Design the piece that passes a lift actuator's push to two long springs in a patient-carrying walking trainer. All heights are from the centre of the actuator rod's eye.

The eye takes a 10 mm pin, which runs front to rear, through a fork slot 6.2 mm wide, which is open to left and right and whose floor is 10.5 mm down. The rod is 25 mm in diameter and ends 12.5 mm up. A hand-lowering ring, 42 mm in diameter, lies 12 to 21 mm below the eye, and fingers must be able to turn it. Further down is a tube 41 mm in diameter.

The springs stand on vertical axes 70 mm left and right, on 42 mm seat discs whose undersides are 68 mm below the eye. The discs' lower rims are bevelled, 2 mm in and 1 mm up, and so clear a fillet at the foot of a leg. A pin with an M8 end passes down through each seat. With a patient hanging, each spring side presses down with 725 N. Indoor air; 20 a year.

The springs start below the eye, so the part has to reach down past the rod on both sides. That makes a bridge with two legs and two outward feet, milled from 6061 plate 24 mm deep in two set-ups. The 8.1 mm foot holes are then drilled in a jig.

The legs stand 72 mm apart. This leaves 15 mm between ring and leg for fingers, and clears the tube. Outside, the seat discs begin 49 mm from the middle, so each leg is 10 mm thick and ends at 46.

The leg is the weakest section: 725 N × 29 mm / 400 mm³ = 53 MPa, plus 3 from tension, far below the alloy's yield. The bridge is 20 mm high and the feet 14. A 6 mm tongue with the 10 mm eye drops into the fork and stops 0.5 mm above its floor. Indoors the bare alloy needs no coating.

The model, in build123d:

```python
"""Lift yoke. It straddles the actuator, so that long springs stand on its feet; fingers reach the lowering ring between its legs.
Lies flat: the origin is the centre of the eye, Y is the height and Z points forward."""

from build123d import *

DECK_TOP = 172
LIFT_RANGE = (-135, 165)
ACTUATOR_Z, ACTUATOR_SHUT = DECK_TOP + 28, 470
YOKE_PIN_Z = ACTUATOR_Z + ACTUATOR_SHUT - LIFT_RANGE[0]
YOKE_W, YOKE_LOW, YOKE_T, YOKE_HALF, YOKE_LEG, YOKE_FOOT, YOKE_TONGUE = 24, 16, 20, 36, 10, 14, (28, 6)
FLOAT_X = 70
FLOAT_Z = 990
FLOAT_SPRING = 250
SPRING_GUIDE = 30
SEAT_T = 3
SEAT_Z = FLOAT_Z - FLOAT_SPRING - SEAT_T
DOWN = (Align.CENTER, Align.CENTER, Align.MAX)
SIDES = (1, -1)


def toward(at, way, x=None):
    """The place at a point whose +Z points that way."""
    return Plane(at, x_dir=x, z_dir=way).location


def holes(mouths, out, d, depth):
    """Holes in the part being built, from their mouths on a face that looks along out."""
    with Locations(*[toward(p, out) for p in mouths]):
        Cylinder(d / 2, depth, align=DOWN, mode=Mode.SUBTRACT)


def rounded(corners, plane=Plane.XY):
    """A sketch through corners (x, y) or (x, y, radius)."""
    with BuildSketch(plane) as outline:
        with BuildLine():
            Polyline(*[c[:2] for c in corners], close=True)
        make_face()
        for x, y, r in [c for c in corners if len(c) == 3]:
            fillet(outline.vertices().sort_by_distance((x, y, 0))[0], r)
    return outline.sketch


def both_sides(corners):
    return [*corners, *[(-c[0], *c[1:]) for c in reversed(corners)]]


Y = Vector(0, 1, 0)
Z = Vector(0, 0, 1)

seat, leg, end, top = SEAT_Z - YOKE_PIN_Z, YOKE_HALF + YOKE_LEG, FLOAT_X + SPRING_GUIDE / 2, YOKE_LOW + YOKE_T
with BuildPart() as yoke:
    extrude(rounded(both_sides([(YOKE_HALF, YOKE_LOW, 8), (YOKE_HALF, seat - YOKE_FOOT, 6), (end, seat - YOKE_FOOT, 2), (end, seat), (leg, seat, 4.5), (leg, top, 14)])), YOKE_W / 2, both=True)
    extrude(rounded(both_sides([(YOKE_TONGUE[0] / 2, -10, 3), (YOKE_TONGUE[0] / 2, YOKE_LOW, 6.5), (YOKE_HALF, YOKE_LOW), (YOKE_HALF, YOKE_LOW + 1)])), YOKE_TONGUE[1] / 2, both=True)
    holes([(0, 0, YOKE_TONGUE[1] / 2)], Z, 10, YOKE_TONGUE[1])
    holes([(s * FLOAT_X, seat, 0) for s in SIDES], Y, 8.1, YOKE_FOOT)

result = yoke.part
```
